- Function: passes a rod's thrust to a needle bearing, and stays still against the rod while the housing turns.
- Datum: the plane on top of the needles.
- Rod: 20 mm g6, passing through. Its 34 mm shoulder, root radius 0.6 mm, bears 3.5 mm above the datum.
- Needles: 20 off, 1.98 mm diameter, 3.8 mm long, on a 32 mm pitch circle; cage bore 25.4 mm.
- Housing: 39.9 mm bore round the bearing; below it a 24 H8 guide bore from −2.8 to −15.5 mm.
- Grease must pass from the needles to two 2 mm ports in the guide bore at −6.8 mm.
- Cover: its lower edge, 38.1 to 39.2 mm across, lies 1.65 mm above the datum and must keep the ring captive with 0.1 to 0.3 mm of play.
- Seal: O-ring 35 × 1.5 inside the cover.
- Thrust: 5 kN, rarely 12.5 kN.
- Quantity: 240 a year.

Each needle carries 250 N at 5 kN, which makes about 1,560 MPa of contact pressure. That calls for a hard track, so the ring is turned from 100Cr6, through-hardened to 60 HRC and ground.

A 39 mm flange, 1.5 mm thick, reaches under the cover and leaves 0.15 mm of play. Above it a 35 mm step carries the O-ring and meets the shoulder. The bore is 20 H6, and its R1 top edge clears the rod's root radius.

The sleeve runs 14.5 mm down, ending 1 mm short of the guide bore's floor. Only its lowest 6 mm is 23.95 mm across, to guide the ring. Above that it is relieved to 23 mm, so grease can run down to the ports. The roots on both sides of the flange are rounded R0.5, because sharp ones could crack in the quench.

The part in FreeCAD (millimetres):

```python
"""Thrust ring."""

import FreeCAD as App
import Part
from FreeCAD import Vector

ROD_D = 20  # standard bearing bore 20 H6, on the press's rod
FINE_EDGE = 0.3
GUIDE_D = 24
FACE_D, FACE_Z, BORE_EDGE = 35, 3.5, 1
SLEEVE_D, SLEEVE_L, ROD_LEAD = GUIDE_D - 0.05, 14.5, 0.8
FLANGE_D, FLANGE_T, ROOT_R = 39, 1.5, 0.5  # lies under the cover; rounded roots against cracks in the quench
UNDERCUT_D, UNDERCUT_W, UNDERCUT_RAMP = 23, 7.5, 1  # grease runs down it, from the needles to the housing's ports


def rim(piece, d, z):
    """The round edges of diameter d at height z."""
    circles = [e for e in piece.Edges if isinstance(e.Curve, Part.Circle)]
    return [e for e in circles if abs(e.Curve.Radius - d / 2) < 1e-3 and abs(e.Curve.Center.z - z) < 1e-3]


ring = Part.makeCone(SLEEVE_D / 2, UNDERCUT_D / 2, UNDERCUT_RAMP, Vector(0, 0, -UNDERCUT_W - UNDERCUT_RAMP))
for d, low, high in [(SLEEVE_D, -SLEEVE_L, -UNDERCUT_W - UNDERCUT_RAMP), (UNDERCUT_D, -UNDERCUT_W, 0),
                     (FLANGE_D, 0, FLANGE_T), (FACE_D, FLANGE_T, FACE_Z)]:
    ring = ring.fuse(Part.makeCylinder(d / 2, high - low, Vector(0, 0, low)))
ring = ring.cut(Part.makeCylinder(ROD_D / 2, SLEEVE_L + FACE_Z + 2, Vector(0, 0, -SLEEVE_L - 1)))
ring = ring.removeSplitter()

ring = ring.makeFillet(ROOT_R, rim(ring, UNDERCUT_D, 0) + rim(ring, FACE_D, FLANGE_T))
ring = ring.makeFillet(BORE_EDGE, rim(ring, ROD_D, FACE_Z))
ring = ring.makeChamfer(ROD_LEAD, rim(ring, ROD_D, -SLEEVE_L))
ring = ring.makeChamfer(FINE_EDGE, rim(ring, FACE_D, FACE_Z) + rim(ring, SLEEVE_D, -SLEEVE_L))

result = ring
Part.show(result)
```
